- Carries and guides two rows of rollers on a gearbox shaft. Datum: the middle of its 40 mm width.
- Shaft: solid steel, 150 mm p6. Its 160 mm shoulder meets the back face, with a fillet up to 1.1 mm.
- Rollers: 9 mm diameter, 12.4 mm long, 0.8 mm corner radii. Rows are centred 8.9 mm each side of the datum. They must stay square and move along with this ring.
- The outer raceway is plain, 179.6 mm. Radial clearance before fitting is 0.1 mm.
- A wire ring between the rows closes to 172.6 mm inside diameter during assembly. Nothing here may reach it.
- Peak load 400 kN radial, 17 kN on the worst roller. No outside thrust. Oil at 100 °C.
- Grinding wheels have an edge radius of 0.5 mm.
- Quantity: 3,000 a year.

With a plain outer raceway, all roller guidance falls to this ring, so it has three ribs and two tracks.

The tracks are 179.6 − 2 × 9 − 0.1 = 161.5 mm in diameter, with 5.75 mm of steel beneath. Each is 12.44 mm wide, which gives the rollers 0.04 mm of end play. The ribs stand 1.75 mm high, at 165 mm. Past the rollers' 0.8 mm corners and the ribs' 0.2 mm chamfers, about 0.75 mm of flat flank still guides them. The centre rib is 5.36 mm wide and the end ribs 4.88 mm.

It is turned from 100Cr6 tube, hardened to 61 HRC, then ground on faces, bore, tracks and flanks. A round undercut 0.1 mm deep beside each flank makes room for the wheel's edge. It lies under the roller's corner, so no contact length is lost. The bore corners are 1.8 mm to clear the shaft fillet.

CAD program (FreeCAD, mm):

```python
"""Inner ring."""

import math

import FreeCAD as App
import Part
from FreeCAD import Vector

BORE = 150
WIDTH = 40
BORE_CORNER = 1.8
EDGE = 0.2
FLOAT = 2  # in service, each way from flush faces
ROLLER_D = 9
ROLLER_L = 12.4
ROLLER_CORNER = 0.8
CLEARANCE = 0.1  # radial, ISO 5753 normal group; some is left on a p6 shaft
END_PLAY = 0.04
LOOSE_W = 3.5  # separate side ring in front of the outer ring, thin to leave that ring raceway for the forward float
OUTER_RACE = 179.6
OUTER_FRONT = WIDTH / 2 - LOOSE_W
INNER_RACE = OUTER_RACE - 2 * ROLLER_D - CLEARANCE
RIB_D = 165
ROW = OUTER_FRONT - EDGE - FLOAT - (ROLLER_L / 2 - ROLLER_CORNER)  # a centre rib parts the two rows
TRACK = ROLLER_L + END_PLAY
UNDERCUT_R, UNDERCUT = 0.5, 0.1

race = INNER_RACE / 2
relief = TRACK / 2 - UNDERCUT_R  # middle of each undercut, from the middle of the track
half = math.sqrt(UNDERCUT_R**2 - (UNDERCUT_R - UNDERCUT) ** 2)  # half the undercut's width at the race

p1 = Vector(race + ROLLER_D, 0, -TRACK / 2)
p2 = Vector(race, 0, -TRACK / 2)
p3 = Vector(race, 0, -relief - half)
p4 = Vector(race, 0, -relief + half)
p5 = Vector(race, 0, relief - half)
p6 = Vector(race, 0, relief + half)
p7 = Vector(race, 0, TRACK / 2)
p8 = Vector(race + ROLLER_D, 0, TRACK / 2)

profile = Part.Wire([
    Part.LineSegment(p1, p2).toShape(),
    Part.LineSegment(p2, p3).toShape(),
    Part.Arc(p3, Vector(race - UNDERCUT, 0, -relief), p4).toShape(),
    Part.LineSegment(p4, p5).toShape(),
    Part.Arc(p5, Vector(race - UNDERCUT, 0, relief), p6).toShape(),
    Part.LineSegment(p6, p7).toShape(),
    Part.LineSegment(p7, p8).toShape(),
    Part.LineSegment(p8, p1).toShape(),
])
track = Part.Face(profile).revolve(Vector(0, 0, 0), Vector(0, 0, 1), 360)


def circles(shape, radius):
    return [
        e for e in shape.Edges
        if isinstance(e.Curve, Part.Circle) and abs(e.Curve.Radius - radius) < 1e-3
    ]


base = Vector(0, 0, -WIDTH / 2)
ring = Part.makeCylinder(RIB_D / 2, WIDTH, base).cut(Part.makeCylinder(BORE / 2, WIDTH, base))
ring = ring.makeFillet(BORE_CORNER, circles(ring, BORE / 2))
for z in (ROW, -ROW):
    ring = ring.cut(track.translated(Vector(0, 0, z)))

# the rims of all three ribs
result = ring.makeChamfer(EDGE, circles(ring, RIB_D / 2))
Part.show(result)
```
